Design the piece that joins a robot infant's head to its torso; two are built a year. Take the centre of the torso's neck face as datum, with z along the neck. The torso wall there is 3 mm thick with a 34.4 mm square opening, split across its middle into a front and a back half that close round the piece. Below the wall, two 10 mm screw bosses run front to back, 18 mm either side of the middle and centred at z -11. The head has a 44.4 mm round socket, 16.5 mm deep, and M3 screws that come in from left and right at z 9. A knock of 100 N may hit the head sideways at z 55.

Because the opening splits, the plug can be trapped and needs no screws into the torso. A 34 mm square waist, 3.2 mm long, fills the opening and stops the head from turning. Above it a 44 mm disc, 16 mm high, fills the head's socket and takes two M3 inserts in its sides.

Below the wall a foot 3 mm thick reaches 4 mm beyond the waist at front and back. It is only 25 mm wide, because its underside lies at z -6.2 while the bosses rise to z -6: a full-width foot would hit them.

The knock tips the plug with 100 x 55 = 5.5 N m. Taken at the disc's 22 mm radius that is 250 N, or about 13 MPa in the roots of the two tabs. PA12 carries that. It is printed lying down, so that this bending runs along the layers. A 22 mm bore goes through.

The model, in build123d:

```python
"""Neck plug."""

from build123d import *

TORSO_WALL = 3
PRINT_PLAY = 0.2
NECK_KEY = 34
NECK_D = 44
NECK_H = 16
NECK_BORE = 22
NECK_FLANGE = 3
NECK_SCREW = 9
INSERT_HOLE = 7.5
ABOVE, BELOW = (Align.CENTER, Align.CENTER, Align.MIN), (Align.CENTER, Align.CENTER, Align.MAX)

waist = TORSO_WALL + PRINT_PLAY
with BuildPart() as plug:
    Cylinder(NECK_D / 2, NECK_H, align=ABOVE)
    chamfer(plug.edges().sort_by(Axis.Z)[-1], 1)
    with BuildSketch():
        RectangleRounded(NECK_KEY, NECK_KEY, 3)
    extrude(amount=-waist)
    with BuildSketch(Plane.XY.offset(-waist)):
        RectangleRounded(NECK_KEY + 8, NECK_KEY - 9, 3)
    extrude(amount=-NECK_FLANGE)
    with BuildSketch(Plane.XY.offset(NECK_H)):
        Circle(NECK_BORE / 2)
    extrude(amount=-2 * NECK_H, mode=Mode.SUBTRACT)
    for side in (1, -1):
        with Locations(Plane((0, side * (NECK_D / 2 - 0.5), NECK_SCREW), (1, 0, 0), (0, side, 0))):
            Cylinder(2, INSERT_HOLE + 1, align=BELOW, mode=Mode.SUBTRACT)
            Cylinder(3.5, 2, align=ABOVE, mode=Mode.SUBTRACT)

result = plug.part
```
